- Holds two sealed batteries down in a mower's electrical box.
- Datum: the floor point midway between them. Together they measure 196 mm across, 151 mm fore and aft, and 95 mm high, and weigh 7 kg.
- M5 threads wait in the floor at 112 mm to either side of the datum.
- A foam pad lies on the batteries, 3.5 mm thick when squeezed.
- Live terminals in rubber boots stand along the front edge of the tops. The gap between the two middle boots is 40 mm, centred on the datum.
- Other parts begin about 130 mm to either side.
- Bumps press the batteries on the floor; on the rebound they lift with about 70 N. They must not creep sideways, forward or back.
- A fitter swaps batteries with one hand tool.
- 300 a year.

A plain strap over the top would stop the batteries lifting but let them walk fore and aft. So this one is a cross, cut from 1.5 mm DC01 and folded.

The main band is 36 mm wide and comes down both sides to feet with 5.5 mm holes for two M5 screws. The feet end 120 mm out. The second band is 20 mm wide, passes between the middle terminals with 10 mm to each boot, and turns down 20 mm over the front and rear of both batteries. The two legs and the two hooks leave 0.5 mm to the cases.

The inside height is 98.5 mm, which squeezes the pad to 3.5 mm, so nothing rattles. If 70 N spreads evenly over the 200 mm span, the band sees 1.75 N·m on 13.5 mm³, about 130 MPa.

CAD program (CadQuery, mm):

```python
"""Battery strap."""

import cadquery as cq

SIDES = (-1, 1)  # right, left
CLEAR = {3: 3.4, 4: 4.5, 5: 5.5, 6: 6.6, 8: 9, 10: 11, 12: 13.5}  # clearance holes
SHEET = 1.5  # thickness of the strap's sheet
BATTERY, BATTERY_X, BATTERY_Y, STRAP_W, STRAP_ARM_W = (98, 151, 95), -102, 518, 36, 20
PAD_FITTED = 3.5
STRAP_SCREWS = [(BATTERY_X + s * (BATTERY[0] + 14), BATTERY_Y) for s in SIDES]

side, top = BATTERY[0] + SHEET + 0.5, BATTERY[2] + PAD_FITTED + SHEET
end, half, arm = BATTERY[1] / 2 + SHEET + 0.5, STRAP_W / 2, STRAP_ARM_W / 2
inner, outer = SHEET, 2 * SHEET  # bend radii

# the strap over the battery, with a foot on each side
strap = (
    cq.Workplane("XZ")
    .moveTo(0, top)
    .lineTo(side - outer, top)
    .tangentArcPoint((side, top - outer), relative=False)
    .lineTo(side, SHEET + inner)
    .tangentArcPoint((side + inner, SHEET), relative=False)
    .lineTo(side + 20, SHEET)
    .lineTo(side + 20, 0)
    .lineTo(side + inner, 0)
    .tangentArcPoint((side - SHEET, outer), relative=False)
    .lineTo(side - SHEET, top - outer)
    .tangentArcPoint((side - outer, top - SHEET), relative=False)
    .lineTo(0, top - SHEET)
    .close()
    .extrude(half, both=True)
    .mirror("YZ", union=True)
)

# the arms across it, hooked over the battery's ends
arms = (
    cq.Workplane("YZ")
    .moveTo(0, top)
    .lineTo(end - outer, top)
    .tangentArcPoint((end, top - outer), relative=False)
    .lineTo(end, top - 20)
    .lineTo(end - SHEET, top - 20)
    .lineTo(end - SHEET, top - outer)
    .tangentArcPoint((end - outer, top - SHEET), relative=False)
    .lineTo(0, top - SHEET)
    .close()
    .extrude(arm, both=True)
    .mirror("XZ", union=True)
)

screw_holes = (
    cq.Workplane("XY")
    .pushPoints([(x - BATTERY_X, 0) for x, _ in STRAP_SCREWS])
    .circle(CLEAR[5] / 2)
    .extrude(3, both=True)
)

result = strap.union(arms).cut(screw_holes)
```
